- Yearly need: 120,000. It hangs a curtain robot in a runner of the track.
- Datum: stem axis; z 0 is the top of the upper guide with the hook dropped; x outward along the track.
- Guides for a 3 mm round stem: z -2.4 to 0, and z -29.2 to -25.4. A 1.2 mm cross pin at z -38.2 carries the pull and stops turning.
- It is drawn up 9 mm by hand, then 3.5 against a spring; the upper guide can itself rise 9 or sink 15.
- Runner eye: hole 4 mm or more, bar 2 mm thick, its top 16.6 to 29 mm above the datum. The hook enters from the inboard side.
- Once hung, it may rise up to 9 mm in the eye and must stay on.
- Load: 31 N along the stem; 18 N sideways, 33 mm above the guide.
- Room when dropped: x -4.4 to 14, z up to 27.

Wire of 3 mm passes a 4 mm eye and carries the side pull: 18 N x 33 mm on a section modulus of 2.65 mm³ is about 225 MPa, against a yield of 500 MPa. Wire of 2 mm would yield. Stainless steel needs no plating that the guides would wear off.

Three bends in one plane make the shape, so a wire bender forms it in one pass. A 15 degree neck first leads the wire inboard, which brings the crook nearly over the stem and keeps the pull from bending it. The crook, 3.5 mm in centreline radius, leaves 4 mm between its legs for the bar.

Its outer leg comes down at 85 degrees and then flares to 50 degrees, which leads the eye in. From crook to tip the throat is 10.8 mm deep, more than the 9 mm that the hook can rise. The stem's foot is cross-drilled for the pin, where there is hardly any bending.

The model, in build123d:

```python
"""Hook. It stands on the end of its stem; the crook hangs in the eye of a curtain runner, which the flared tip leads in.

The model's origin is the foot of the stem, 41 mm under the brief's datum, and outward is -X.
The constants give places in the robot, where the datum lies at STEM_X and SLIDER_TOP.
"""

import math
from build123d import *

PLAY = 0.2  # between moulded pieces that slide
SLIDER_TOP = 79.4
PIN_D = 1.2
WIRE_D = 3  # drawn wire, 500 MPa yield
TIP_X, TIP_Z, TIP_SLOPE = -36.1, 89.5, 50
STEM_X = -25.6
CROOK_X, CROOK_R, THROAT_SLOPE = -26.6, 3.5, 85  # a throat 10.8 deep, of which float and pitching give back 9 at most
NECK_ANGLE, NECK_R = 15, 6
CLAMP_SPRING = dict(wire=0.7, outer=5.5, active_coils=20, free_length=36.6, fitted_length=23)  # 15 to 19 N
EYE_L = 2.4
SLEEVE_L = 15.8
SLEEVE_TOP = SLIDER_TOP - EYE_L - CLAMP_SPRING["fitted_length"]
SLEEVE_LOW = SLEEVE_TOP - SLEEVE_L
STEM_LOW = SLEEVE_LOW + PLAY
HOOK_PIN_Z = STEM_LOW + 2.8


def to_front(y):
    """The plane at y that looks to the front; its coordinates are x and z."""
    return Plane((0, y, 0), x_dir=(1, 0, 0), z_dir=(0, -1, 0))


TIP_L = (CROOK_X - CROOK_R * (2 * math.sin(math.radians(THROAT_SLOPE)) - math.sin(math.radians(TIP_SLOPE))) - TIP_X) / math.cos(math.radians(TIP_SLOPE))
CROOK_Z = TIP_Z + TIP_L * math.sin(math.radians(TIP_SLOPE)) + CROOK_R * (math.cos(math.radians(TIP_SLOPE)) - 2 * math.cos(math.radians(THROAT_SLOPE)))


def hook_lengths():
    """Straight lengths of stem, neck and tip."""
    turn = math.radians(NECK_ANGLE)
    neck = (CROOK_X + CROOK_R * math.cos(turn) - STEM_X - NECK_R * (1 - math.cos(turn))) / math.sin(turn)
    return CROOK_Z - (CROOK_R + NECK_R) * math.sin(turn) - neck * math.cos(turn) - STEM_LOW, neck, TIP_L


stem, neck, tip = hook_lengths()
with BuildPart() as hook:
    with BuildLine(Plane.XZ):
        line = Line((0, 0), (0, stem))
        line = JernArc(line @ 1, line % 1, NECK_R, -NECK_ANGLE)
        line = Line(line @ 1, line @ 1 + (line % 1) * neck)
        line = JernArc(line @ 1, line % 1, CROOK_R, NECK_ANGLE + 90 + THROAT_SLOPE)
        line = JernArc(line @ 1, line % 1, CROOK_R, TIP_SLOPE - THROAT_SLOPE)
        Line(line @ 1, line @ 1 + (line % 1) * tip)
    with BuildSketch():
        Circle(WIRE_D / 2)
    sweep()
    chamfer(hook.faces().filter_by(GeomType.PLANE).edges(), 0.3)
    with Locations(to_front(0) * Pos(0, HOOK_PIN_Z - STEM_LOW)):
        Cylinder(PIN_D / 2, 2 * WIRE_D, mode=Mode.SUBTRACT)

result = hook.part
```
